An underwater drone carries a ducted thruster on each side, on hollow arms split at the thrusters' height. Design the lower half, spanning both arms; 300 a year.

Datum: the central tunnel's axis, x forward, h down from the split.

- Tunnel: ribs at h 19 and 41.5, radius 55.7 and 55.5.
- Ducts: axes 81 to each side. A neck, 33.6 across, runs from x −60 to −41, with a vertical 9.95 hole at x −51.5 and, from x −54 forward, a flat 9.8 outboard of its axis. Behind it the duct is 41 across.
- Upper half: a boss with a 2.4 pilot hole over each of those holes.
- Steel anchor on the centre plane: 7.94 thick, rear face x −55.3, M4 thread at h 50. Its 10 high lug comes out at the split.
- Wall slots, through the wall of the cross tunnel ahead, which lies at x 41.4 to 44 at the split: 48.8 to 52.1 out, reaching to h 9.1.
- Hull covers, 3 thick: flush with the collar, 59 out. They leave it an opening of radius 42.4 about x −9.5 at the split, open aft. Below the opening they pass behind the anchor's screw: their inside lies at x −61 there, with a pocket to −62.1 for the screw's head.

Each duct pushes with up to 45 N, also in opposite directions. A 5.5 cable runs through each arm.

A double-curved hollow shape for sea water suits injection-moulded ABS, with a 3 mm wall and draft away from the split.

A collar fits round the tunnel and bears on its ribs. From it the arms taper from 38 deep at the root to 20.5, where they meet the duct flush. An 8 mm fillet eases the root. The collar's edge keeps 0.4 from the covers' opening; round the screw it runs on behind the covers, to h 56.

Opposed thrust makes a couple of 45 N x 0.162 m = 7.3 N m. On one M4 screw on the centre plane, 55.3 mm behind the tunnel's axis, that is 7.3 N m / 0.0553 m = 132 N sideways. Clamped with some 2 kN, the screw grips with about 300 N at a friction of 0.15, but only while it stays tight. So a 3 mm thick tongue at each front end of the collar also enters its wall slot, by 2.4 mm. The screw keeps the shell on, also against astern thrust; its hole is 5.9 across, for a pressed-in steel sleeve that spares the plastic the clamping load.

Two cross ribs in each arm, at x −59 and −42.7, hold the neck with 0.2 of radial play. A 9.4 boss passes into the neck's hole and stops it from turning or sliding out. The boss takes the screw that joins the halves.

CAD program (build123d, mm):

```python
"""Lower arm shell, drawn upside down: z is the brief's h, with the split on z = 0."""

import math
from build123d import *

THRUST_Z = 177  # height of the split above the drone's keel
SURGE_Y = 81
WALL = 3
DRAFT = 1
RECESS_W = 59
SADDLE_X, SADDLE_R, SADDLE_DRAFT = -9.5, 42, 0.6  # the arms' root, seen from the side
LIMITERS = {3: (3.2, 4.5, 7, 0.6), 4: (4.3, 6, 9, 0.8)}  # steel sleeves that take a screw's preload off the plastic: bore, outside, flange and its thickness
TAP_PILOT, TAP_CLEAR = 2.3, 3.3  # for 2.9 mm thread-forming screws
TONGUE_X = (26, 34.7, 43.8)
TONGUE_W = (49, 52)
TONGUE_H = 9
ANCHOR_T = 7.94
ARM_SCREW_DZ = 50
LUG_H = 10
HUB_X, HUB_R, ARM_BLEND = -60, 20.5, 8
ARM = [((33, 54), (-27, 26), 38), ((20, 66), (-41, 37), 34), ((2, 80), (-49, 47), 29.5), ((-28, 95), (-55, 55.5), 25), ((HUB_X, SURGE_Y + HUB_R), (HUB_X, SURGE_Y - HUB_R), HUB_R)]
NECK_R = 16.8
NECK_END_X = -41
COLLARS, NECK_PLAY = (-59, -42.7), 0.2  # x of the ribs in the arm that grip it
NECK_SCREW_X, NECK_SCREW_SEAT, NECK_BOSS = -51.5, 4.5, 9.4  # the shells' bosses pass through the neck and pin it
X, Y, Z = Vector(1, 0, 0), Vector(0, 1, 0), Vector(0, 0, 1)
SUBTRACT = Mode.SUBTRACT


def tan(degrees):
    return math.tan(math.radians(degrees))


def polar(r, degrees):
    return r * math.cos(math.radians(degrees)), r * math.sin(math.radians(degrees))


def rod(at, way, d, length, draft=0):
    """A pin from a point along a direction; with draft it narrows toward its end."""
    plane = Plane(at, z_dir=way)
    return Solid.make_cone(d / 2, d / 2 - length * tan(draft), length, plane) if draft else Solid.make_cylinder(d / 2, length, plane)


def lug(plane, r, reach, length, draft):
    """A boss along the plane's z, tied to a wall on its x side; it widens toward its end."""
    rims = []
    for z, a in ((0, r), (length, r + length * tan(draft))):
        points = [plane.from_local_coords((x, y, z)) for x, y in ((0, a), (-a, 0), (0, -a), (reach, -a), (reach, a), (0, a))]
        rims.append(Wire([Edge.make_three_point_arc(*points[:3]), *(Edge.make_line(p, q) for p, q in zip(points[2:], points[3:]))]))
    return Solid.make_loft(rims, ruled=True)


def block(xs, ys, zs):
    low = [min(v) for v in (xs, ys, zs)]
    return Solid.make_box(*(abs(b - a) for a, b in (xs, ys, zs)), Plane(low))


def loop(plane, *runs):
    """A closed wire: a run of two points is a line, a longer one a spline, and lines close the gaps."""
    runs = [[plane.from_local_coords(p) for p in (run if isinstance(run, list) else [run])] for run in runs]
    edges = []
    for run, following in zip(runs, runs[1:] + runs[:1]):
        if len(run) > 1:
            edges.append(Edge.make_spline(run) if len(run) > 2 else Edge.make_line(*run))
        if (run[-1] - following[0]).length > 1e-6:
            edges.append(Edge.make_line(run[-1], following[0]))
    return Wire(edges)


def saddle_zone(grow):
    """Where the arms' root shows; it is a little higher on the centre plane, for the covers' draft."""
    return lug(Plane((SADDLE_X, -90, THRUST_Z), x_dir=-X, z_dir=Y), SADDLE_R + grow - (90 - RECESS_W) * tan(0.7), 80, 91, 0.7)


def arm_horn(inset):
    """Half of one arm, from its root to the duct."""
    rims = []
    for (lx, lw), (tx, tw), high in ARM:
        lead, trail = Vector(lx, -lw, 0), Vector(tx, -tw, 0)
        plane = Plane((lead + trail) / 2, x_dir=lead - trail, z_dir=(lead - trail).cross(Z + X * tan(0.8) * (lx == tx)))
        a, b = (lead - trail).length / 2 - inset, high - inset
        ends = [plane.from_local_coords(p) for p in ((a, 0), (-a, 0))]
        arch = Edge.make_spline([ends[0], *(plane.from_local_coords((polar(a, t)[0], polar(b, t)[1])) for t in range(30, 180, 30)), ends[1]],
                                [(plane.y_dir * s - plane.x_dir * tan(2)) * (b * math.pi / 6) for s in (1, -1)], parameters=list(range(7)), scale=False)
        rims.append(Wire([arch, Edge.make_line(ends[1], ends[0])]))
    return Solid.make_loft(rims)


def saddle(inset):
    """Half of the collar round the central tunnel, on the same side as the arm."""
    rims = []
    for z in (0, ARM_SCREW_DZ + 7):
        r = RECESS_W - inset - z * tan(SADDLE_DRAFT)
        rims.append(Wire([Edge.make_three_point_arc((-r, 0, z), (*polar(r, 225), z), (0, -r, z)), Edge.make_line((0, -r, z), (40, -r, z)), Edge.make_line((40, -r, z), (40, 0, z)), Edge.make_line((40, 0, z), (-r, 0, z))]))
    return Solid.make_loft(rims, ruled=True)


def tongue(room=False):
    """The tongue at the saddle's nose, carried up; it leans in by the draft. With room, also all that lies outside it."""
    (root, knee, tip), (w0, w1), wall = TONGUE_X, TONGUE_W, RECESS_W - 1.5
    inner = [(root, wall), (root, RECESS_W - WALL - 0.5), (knee, w0), (tip - 0.6, w0), (tip, w0 + 0.6)]
    outer = [(60, w0 + 0.6), (60, wall)] if room else [(tip, w1 - 0.6), (tip - 0.6, w1), (knee + 2.2, w1), (root + 5, wall)]
    lean = 60 * tan(SADDLE_DRAFT)
    return Solid.extrude(Face(loop(Plane.XY, *((x, -w) for x, w in inner + outer))), Vector(-lean, lean, 60))


def anchor_notch():
    return Solid.extrude_taper(Face.make_rect(20, ANCHOR_T + 1.5, Plane((-60, 0, 0))), Z * (LUG_H / 2 + 0.5), 2)


def collars():
    """Two ribs across the arm, notched for the duct's neck."""
    notch = rod((HUB_X - 1, -SURGE_Y, 0), X, 2 * (NECK_R + NECK_PLAY), NECK_END_X - HUB_X + 2, 0.55)
    ribs = [Solid.make_loft([Wire.make_rect(t, 80, Plane((x, -SURGE_Y, z))) for z, t in ((0, 2), (40, 2.9))], ruled=True) for x in COLLARS]
    return [rib.intersect(arm_horn(WALL / 2))[0].cut(saddle(WALL), notch) for rib in ribs]


def limiter_hole(d):
    """A knurled limiter is pressed into it."""
    return LIMITERS[d][1] - 0.08


screwed = True

boss, nose = Vector(NECK_SCREW_X, -SURGE_Y, 0), SADDLE_X + SADDLE_R
outline = saddle_zone(0).translate(-Z * THRUST_Z).fuse(Solid.extrude_taper(Face.make_rect(30, 16, Plane((-55, 0, 0))), Z * (ARM_SCREW_DZ + 6), 1.2))
with BuildPart() as shell:
    add([saddle(0), arm_horn(0)])
    fillet([edge for edge in edges() if 5 < edge.center().Z < SADDLE_R and HUB_X + 5 < edge.center().X < nose and edge.geom_type == GeomType.BSPLINE], ARM_BLEND)
    add(block((-70, 50), (1, -RECESS_W - 3), (-1, 70)).cut(outline), mode=SUBTRACT)
    add([saddle(WALL), arm_horn(WALL)], mode=SUBTRACT)
    add([tongue().intersect(zone)[0] for zone in (outline, block((0, 50), (0, 0.4 + WALL - RECESS_W), (0, TONGUE_H)))])
    add(collars() + rod(boss, Z, NECK_BOSS, 30, -0.6).intersect(arm_horn(WALL / 2)).solids())
    add([rod(boss + Z * NECK_SCREW_SEAT, Z, 6.2, 30, -DRAFT), rod(boss, Z, TAP_CLEAR, 5)] if screwed else rod(boss, Z, TAP_PILOT + 0.1, 17, 0.6), mode=SUBTRACT)
    add([anchor_notch(), rod((-70, 0, ARM_SCREW_DZ), X, limiter_hole(4), 20)], mode=SUBTRACT)
    mirror(about=Plane.XZ)

result = shell.part
```
